Job: the grip on the cutting blade's lever of one-hand picking shears, which also gives the latch something to hold. Datum at the pivot, x toward the tips, z = 0 in the middle of the grip, which lies on -y.

The steel tang is 2.5 mm thick about z = 0 and ends at x = -98. It has 3.6 mm holes at (-33, -14.8) and (-41.3, -13.4). A 9 mm spring stands along y at x = -22, round a steel peg, and seats at y = -9.

When latched, a loop of 1.5 mm wire comes round the end from the other handle. Its cross bar is centred at (-120.2, -20.9), and its legs are 9 mm apart inside. The spring pulls the bar against you with 4 N. Squeezing 1.5 degrees further must free it.

The hand presses 300 N at x = -90, and must not slip toward the blades. The tool lives in sun, rain and sap, and gets lost in grass. Yearly need: 100,000.

The latch decides the shape of the end. Behind a shoulder it is thinned to 8 mm, so the loop's legs pass with 0.5 mm to spare on each side. The cross bar lies in a shallow seat of its own shape, which keeps it from slipping back. A squeeze of 1.5 degrees moves the seat about 3 mm, enough to clear the bar.

The grip is PP-GF30, moulded over the finished tang and keyed through its two holes. The steel takes the bending, so the plastic only has to fill the hand and spread the load. At 12 mm thick it covers the tang by 4.75 mm on the flat sides of the grip. The colour is orange-red, in a grade stabilised against sunlight.

The mould parts at z = 0 with 2 degrees of draft. A side core forms the 9.5 mm spring pocket and an open trough in the end, which avoids a thick lump of plastic. The head stands about 4 mm above the grip, as a stop for the hand.

The model, in FreeCAD:

```python
"""Lower handle."""

from math import atan2, cos, radians, sin, tan

import FreeCAD as App
import Part
from FreeCAD import Vector


def behind(reach, angle):
    """The point so far behind the pivot and so many degrees toward the upper handle."""
    return -reach * cos(radians(angle)), reach * sin(radians(angle))


def flipped(points):
    """The same points on the other lever."""
    return [(x, -y, *rest) for x, y, *rest in points]


SQUEEZE = 1.5
INNER_SLANT = 5.5  # the inner faces of the handle heads point at the pivot
SPRING_X = -22
POCKET_D, POCKET_FLOOR = 9.5, 9
PEG_ROOT, PEG_TIP, PEG_R = 5, 4.4, 0.8  # each tang has a steel peg; the two meet inside the spring as the shut stop
SLOT_X, SLOT_Y, SLOT_R = -15.8, 9.8, 1.8  # the tang is cut back round the spring's pocket
PEG = [(SPRING_X - PEG_ROOT / 2, SLOT_Y, SLOT_R),
       *[(x, -x * tan(radians(SQUEEZE / 2)), PEG_R) for x in (SPRING_X - PEG_TIP / 2, SPRING_X + PEG_TIP / 2)],
       (SPRING_X + PEG_ROOT / 2, SLOT_Y, SLOT_R)]
BLADE_STRIP = 2.5
FACE_STOCK = 0.1
GROUND_X = -12  # the running faces are ground ahead of this
CRANK_X, CRANK_END, CRANK_R = -13, -18.5, 6  # each tang is cranked into the middle of its handle
TANG = [(-8, 15.5, 4), (-28, 24, 8), (-41, 19, 20), (-98, 19.3, 2.5), (-98, 13.6, 2.5), (-72, 13, 150), (-41, 7.8, 10),
        (-32, 7, 2), (-29, SLOT_Y, 2), *PEG, (SLOT_X, SLOT_Y, SLOT_R)]  # carries the hand's force along the grip
TANG_HOLES, TANG_HOLE_D = [(-33, 14.8), (-41.3, 13.4)], 3.6  # key the handle to the tang
HEEL_ANGLE = 70  # the heel's flat points at the pivot, and meets the upper handle's nose when open
BLADE_HEEL = [(SLOT_X, -4.5, 1.5), (*behind(7.8, -3), 2), (*behind(9, HEEL_ANGLE / 2), 7),
              (*behind(7.8, HEEL_ANGLE), 1.2), (*behind(14.4, HEEL_ANGLE), 0.8), (-2.6, 13.1, 2)]
BLADE_SPINE = [(1.5, 7.6, 8), (12, 4.2, 40), (33.5, -1.2, 110)]
BLADE_EDGE = [(56.5, 0.4, 0.3), (50, -3.6, 30), (26, -14, 39)]  # crosses the hook at 6 degrees or more
ROOT, ROOT_R = (7, -7.3), 10  # a wide curve leads the edge into the shank
BLADE = [(-4.5, -14.7, 2), *flipped(TANG), *BLADE_HEEL, *BLADE_SPINE, *BLADE_EDGE, (*ROOT, ROOT_R), (1.5, -10.7, 3)]
HALF, DRAFT, CORE_DRAFT = 6, 2, 1
GRIP_BACK, GRIP_CHAMFER, HEAD_CHAMFER = 5.5, 2.3, 0.6
FRONT_X, FRONT_SLANT, FRONT_CHAMFER = -12.5, 21, 0.8
HEAD = [(x, -x * tan(radians(INNER_SLANT)), outer, back, HEAD_CHAMFER)
        for x, outer, back in [(-4, 15.2, 2), (-28, 26.2, 7), (-33, 24.4, 6.5)]]
NECK = (-35, 4.2, 23.7, 6.3)
WAIST = [(-75, 10.8, 22.2), (-90, 11.5, 22.2), (-103, 10.6, 22)]
LOWER_GRIP = [NECK, (-41, 5.6, 22, 5.8), (-48, 7, 21.1), (-58, 8.8, 21.9), *WAIST, (-112, 8.8, 21.5), (-119, 6.7, 21.2),
              (-123, 6.4, 20.1, 5, 2.1, 5.6), (-125.5, 7.2, 17.6, 3.8, 1.7, 4.5), (-126.5, 9.2, 14.7, 2, 1.1, 2.6)]
PANEL, PANEL_R, PANEL_DEPTH = [(-15.2, 4.1), (-13.2, 14.7), (-29.3, 17.6), (-37.8, 13.6), (-28, 6)], 0.6, 0.4
RELIEF_Y, RELIEF_W, RELIEF_DEPTH = 8.5, 10, 0.9  # in the lower handle's front, facing the counter blade
HOLLOW_R, FLOOR_R = 1, 0.5  # a hollow in a grip's inner face is (x, length, width, y of the floor)
CLASPS = ((-58, 4, 5.6, 11.8), (-90, 4, 5.6, 14.6))  # here the mould holds the tang's edge against the melt
LOWER_HOLLOWS = ((-112.3, 22.6, 4.5, 16.5),)  # one open trough
WEB_HALF = 4.5
END_HALF = 4
HINGE, LATCH_REACH, LATCH_LEAN = (-118, 11), 32, -4
LATCH_KINK, LATCH_BOW = 10, 1.5
WIRE_D = 1.5
WIRE_BEND_R = 3
LATCH_END = 4
LEG_Z = WEB_HALF + WIRE_D / 2
LEG = [(0, 0, LEG_Z - LATCH_END), (0, 0, LEG_Z), (LATCH_BOW, -LATCH_KINK, LEG_Z), (0, -LATCH_REACH, LEG_Z)]
LATCH_PATH = [*LEG, *[(x, y, -z) for x, y, z in reversed(LEG)]]
X_AXIS, Z_AXIS = Vector(1, 0, 0), Vector(0, 0, 1)
LATCHED = App.Placement(Vector(*HINGE, 0), App.Rotation(Z_AXIS, LATCH_LEAN))


def over(body):
    """The body turned over, about the x axis."""
    return body.rotated(Vector(0, 0, 0), X_AXIS, 180)


def with_mirror(body):
    """The body and its mirror image below z = 0."""
    return body.fuse(body.mirror(Vector(0, 0, 0), Z_AXIS))


def rounded(points, radii, close=False):
    """A wire of straight lines with an arc at each corner; a radius of 0 leaves the corner as it is."""
    points = [Vector(*point) for point in points]
    corners = []
    for i, (point, radius) in enumerate(zip(points, radii)):
        if radius == 0:
            corners.append((point, None, point))
            continue
        back = (points[i - 1] - point).normalize()
        ahead = (points[(i + 1) % len(points)] - point).normalize()
        inward = (back + ahead).normalize()
        half_angle = back.getAngle(ahead) / 2
        reach = radius / tan(half_angle)
        middle = point + inward * (radius / sin(half_angle) - radius)
        corners.append((point + back * reach, middle, point + ahead * reach))
    edges = []
    for (start, middle, end), following in zip(corners, corners[1:] + corners[:1]):
        if middle is not None:
            edges.append(Part.Arc(start, middle, end).toShape())
        edges.append(Part.LineSegment(end, following[0]).toShape())
    return Part.Wire(edges if close else edges[:-1])


def outline(corners):
    return rounded([c[:2] for c in corners], [c[2] for c in corners], close=True)


def slab(plan, half):
    """A plan extruded so far both ways from z = 0."""
    return Part.Face(plan.translated(Vector(0, 0, -half))).extrude(Vector(0, 0, 2 * half))


def crank(strip):
    """The strip seen from the side, as it is bent, before its underside is ground to z = 0."""
    half = strip / 2
    middle = half - FACE_STOCK
    shift = half * tan(atan2(middle, CRANK_X - CRANK_END) / 2)
    side = outline([
        (70, middle - half, 0), (70, middle + half, 0),
        (CRANK_X - shift, middle + half, CRANK_R + half), (CRANK_END - shift, half, CRANK_R - half),
        (-110, half, 0), (-110, -half, 0),
        (CRANK_END + shift, -half, CRANK_R + half), (CRANK_X + shift, middle - half, CRANK_R - half),
    ])
    return slab(side, 30).rotated(Vector(0, 0, 0), X_AXIS, 90)


def lever(plan, strip):
    """A blank that is cranked, and ground on its underside."""
    ground = Part.makeBox(70 - GROUND_X, 60, 1, Vector(GROUND_X, -30, -1))
    blank = slab(plan, strip).common(crank(strip)).cut(ground)
    for x, y in TANG_HOLES:
        blank = blank.cut(Part.makeCylinder(TANG_HOLE_D / 2, 4 * strip, Vector(x, y, -2 * strip)))
    return blank


def grip_section(x, inner, outer, back=GRIP_BACK, edge=GRIP_CHAMFER, half=HALF):
    """Flat sides, a round back and chamfered inner edges, drafted both ways from z = 0."""
    lean = tan(radians(DRAFT)) * half

    def curve(*points):
        """A straight line through two points, or a Bezier curve on more."""
        poles = [Vector(x, y, z) for y, z in points]
        if len(poles) == 2:
            return Part.LineSegment(*poles).toShape()
        bezier = Part.BezierCurve()
        bezier.setPoles(poles)
        return bezier.toShape()

    upper = [(inner, 0), (inner + lean, half - edge), (inner + lean + edge, half), (outer - back, half)]
    lower = [(outer - back, -half), (inner + lean + edge, -half), (inner + lean, edge - half), (inner, 0)]
    return Part.Wire([
        *[curve(a, b) for a, b in zip(upper, upper[1:])],
        curve(upper[-1], (outer - 0.4 * back, half), (outer - lean, 0.6 * half), (outer, 0)),
        curve((outer, 0), (outer - lean, -0.6 * half), (outer - 0.4 * back, -half), lower[0]),
        *[curve(a, b) for a, b in zip(lower, lower[1:])],
    ])


def both_sides(plan, z, lean):
    """What is cut from both sides of a handle down to z; its wall leans by (x, y) for each mm of height."""
    face = Part.Face(plan.translated(Vector(0, 0, z)))
    return with_mirror(face.extrude(Vector(*lean, 1) * (2 * HALF)))


def flared(plan, height, slant):
    """A plan raised to a height, or sunk to a negative one, while its walls slant outward."""
    wide = plan.makeOffset2D(abs(height) * tan(radians(slant)), join=2).Wires[0]
    return Part.makeLoft([plan, wide.translated(Vector(0, 0, height))], True, True)


def placed_rectangle(place, x_min, x_max, width):
    corners = [(x_min, -width / 2), (x_max, -width / 2), (x_max, width / 2), (x_min, width / 2), (x_min, -width / 2)]
    return Part.makePolygon([place.multVec(Vector(x, y, 0)) for x, y in corners])


def front_plan(set_back=0, y=0, width=60):
    """The room ahead of a handle's slanted front."""
    place = App.Placement(Vector(FRONT_X + y * tan(radians(FRONT_SLANT)) - set_back, y, 0),
                          App.Rotation(Z_AXIS, -FRONT_SLANT))
    return placed_rectangle(place, 0, 20, width)


def end_plan(place):
    """The room behind a line across a handle's end."""
    return placed_rectangle(place, -20, 0, 40)


def hollow(x, length, width, floor):
    flare = floor * tan(radians(CORE_DRAFT))

    def section(y, grow):
        dx, dz = length / 2 + grow, width / 2 + grow
        corners = [(x - dx, y, -dz), (x + dx, y, -dz), (x + dx, y, dz), (x - dx, y, dz)]
        return rounded(corners, [HOLLOW_R + grow] * 4, close=True)

    core = Part.makeLoft([section(floor, 0), section(0, flare)], True, True)
    bottom = max(core.Faces, key=lambda face: face.CenterOfMass.y)
    return core.makeFillet(FLOOR_R, bottom.Edges)


def side_cores(hollows):
    """The spring's pocket and the grip's hollows, all open toward the other handle."""
    mouth_r = POCKET_D / 2 + POCKET_FLOOR * tan(radians(CORE_DRAFT))
    pocket = Part.makeCone(POCKET_D / 2, mouth_r, POCKET_FLOOR, Vector(SPRING_X, POCKET_FLOOR, 0), Vector(0, -1, 0))
    return pocket.multiFuse([hollow(*row) for row in CLASPS + hollows])


def handle_body(grip):
    """A head with its slanted front and two sunk panels, and a grip."""
    head = Part.makeLoft([grip_section(*row) for row in [*HEAD, NECK]], True, True)
    hold = Part.makeLoft([grip_section(*row) for row in grip], True, False, False, 8)
    panel_plan = outline([(*corner, PANEL_R) for corner in PANEL]).translated(Vector(0, 0, HALF - PANEL_DEPTH))
    panels = with_mirror(flared(panel_plan, 2 * PANEL_DEPTH, 20))
    return (
        head.fuse(hold)
        .cut(both_sides(front_plan(), 0, (-tan(radians(DRAFT)), 0)))
        .cut(both_sides(front_plan(), HALF - FRONT_CHAMFER, (-1, 0)))
        .cut(panels)
    )


def make_latch():
    radii = [0, *[WIRE_BEND_R] * (len(LATCH_PATH) - 2), 0]
    profile = Part.Wire(Part.Circle(Vector(*LATCH_PATH[0]), Z_AXIS, WIRE_D / 2).toShape())
    return rounded(LATCH_PATH, radii).makePipeShell([profile], True, False)


def lower_form():
    """The lower handle's outside, with a thin end and a seat for the latch's cross bar."""
    bar = LATCHED.multVec(Vector(0, -LATCH_REACH, 0))
    shoulder = App.Placement(bar + Vector(WIRE_D, 0, 0), App.Rotation(Z_AXIS, 2 * LATCH_LEAN))
    relief = flared(front_plan(RELIEF_DEPTH, RELIEF_Y, RELIEF_W), -2 * HALF, DRAFT)
    latch = make_latch()
    latch.Placement = LATCHED
    return (
        over(handle_body(LOWER_GRIP).cut(relief))
        .cut(both_sides(end_plan(shoulder), END_HALF, (0.3, 0)))
        .cut(latch)  # the seat has the bar's own shape
    )


result = (
    lower_form()
    .cut(over(side_cores(LOWER_HOLLOWS)))
    .cut(over(lever(outline(flipped(BLADE)), BLADE_STRIP)))
    .removeSplitter()
)
Part.show(result)
```
